Catheter shafts up to 4 mm thick are threaded by hand through a hot block with an 11 mm bore. At each end of the chamber a guide must centre the shaft and help its tip in from either direction: from outside, and from the block after a blind passage.

The guide mounts in a 13.1 mm hole in a 1.52 mm steel plate, on the block's axis. The block's end is 60 mm inside the plate. Sockets beside the hole leave a circle of 21 mm for the guide and whatever holds it. Stay within 20 mm inside the plate, because of hot leads, and 25 mm outside.

The shaft's jacket may be soft when it passes, so nothing may scratch it. The air around is warm and the room is clean. With 20 in each machine, we need 240 a year.

Both directions need a funnel, but not the same one. A tip can leave the block anywhere across its 11 mm bore, and then crosses 44 mm of open air to the guide. A straight 4 mm shaft can lean by 4.5 mm over the 128 mm from the far guide's bore to the end of the 70 mm block, so it strays by about 1.5 mm more and its edge comes about 7 mm off the axis; a 2 mm shaft comes to 7.7 mm. The inner mouth is therefore 16 mm wide, 8 mm to each side, and narrows at 20 degrees a side. A bent shaft can still miss it, and the operator must then draw it back, straighten its end and try again; turning it only moves the miss to another side of the round mouth. From outside the operator can see and aim; a 9.6 mm mouth at 30 degrees is enough there.

Between them lies a 6 mm bore, about 8 mm long. It leaves a 4 mm shaft 1 mm of play all round, and it meets the funnels at shallow angles, without a step. But sharp edges at both its ends and at both mouths could scratch a soft jacket that drags over them, so these four edges have a radius of 0.5 mm. The whole passage is polished in the lathe, and the guide is then washed, so that no grit reaches the clean room.

I turn the guide from 303 stainless, which machines cleanly and needs no coating that could wear off. The 18 mm body stands 16 mm inside the plate, a 13 mm pilot centres it, and an M12 x 1 stub takes a thin nut outside, 18 mm across flats, which stays within the 21 mm circle. The pilot is 1.3 mm long, shorter than the plate is thick, so the nut pulls the body tight. A relief behind the thread lets the tool run out.

The part in CadQuery (millimetres):

```python
"""Lead-in guide. Centres the shaft in the chamber; the wide funnel looks inward and catches the tip that comes through the block; threaded M12 x 1"""

import math
import cadquery as cq

LEAD_IN = 0.5
GUIDE_D, GUIDE_L, GUIDE_PITCH, GUIDE_BORE, GUIDE_BODY, GUIDE_PILOT = 12, 9, 1, 6, (18, 16), (13, 1.3)
GUIDE_INNER, GUIDE_OUTER = (16, 20), (9.6, 30)  # each funnel's mouth and half angle
GUIDE_EDGE_R = 0.5  # where a soft jacket drags over the bore's ends and the mouths; the whole passage is polished


def turned(outline):
    """A body of revolution about z, from (diameter, z) corners."""
    return cq.Workplane("XZ").polyline([(d / 2, z) for d, z in outline]).close().revolve(360, (0, 0, 0), (0, 1, 0))


GUIDE_RELIEF_W = 1.6
GUIDE_RELIEF = (GUIDE_D - 1.5 * GUIDE_PITCH, GUIDE_PILOT[1] + GUIDE_RELIEF_W)
GUIDE_STUB = [(GUIDE_D - 1.2, -GUIDE_L), (GUIDE_D, 0.6 - GUIDE_L), (GUIDE_D, -GUIDE_RELIEF[1]), (GUIDE_RELIEF[0], -GUIDE_RELIEF[1]), (GUIDE_RELIEF[0], -GUIDE_PILOT[1]),
              (GUIDE_PILOT[0], -GUIDE_PILOT[1]), (GUIDE_PILOT[0], 0), (GUIDE_BODY[0], 0)]
GUIDE_RIM = [(GUIDE_BODY[0], GUIDE_BODY[1] - LEAD_IN), (GUIDE_BODY[0] - 2 * LEAD_IN, GUIDE_BODY[1])]


def funnel_depth(mouth, angle):
    return (mouth - GUIDE_BORE) / 2 / math.tan(math.radians(angle))


guide = turned([(GUIDE_BORE, funnel_depth(*GUIDE_OUTER) - GUIDE_L), (GUIDE_OUTER[0], -GUIDE_L), *GUIDE_STUB, *GUIDE_RIM,
                (GUIDE_INNER[0], GUIDE_BODY[1]), (GUIDE_BORE, GUIDE_BODY[1] - funnel_depth(*GUIDE_INNER))])
guide = (
    guide.edges("%CIRCLE")
    .filter(lambda e: round(2 * e.radius(), 3) in (GUIDE_BORE, GUIDE_INNER[0], GUIDE_OUTER[0]))
    .fillet(GUIDE_EDGE_R)
)

result = guide
```
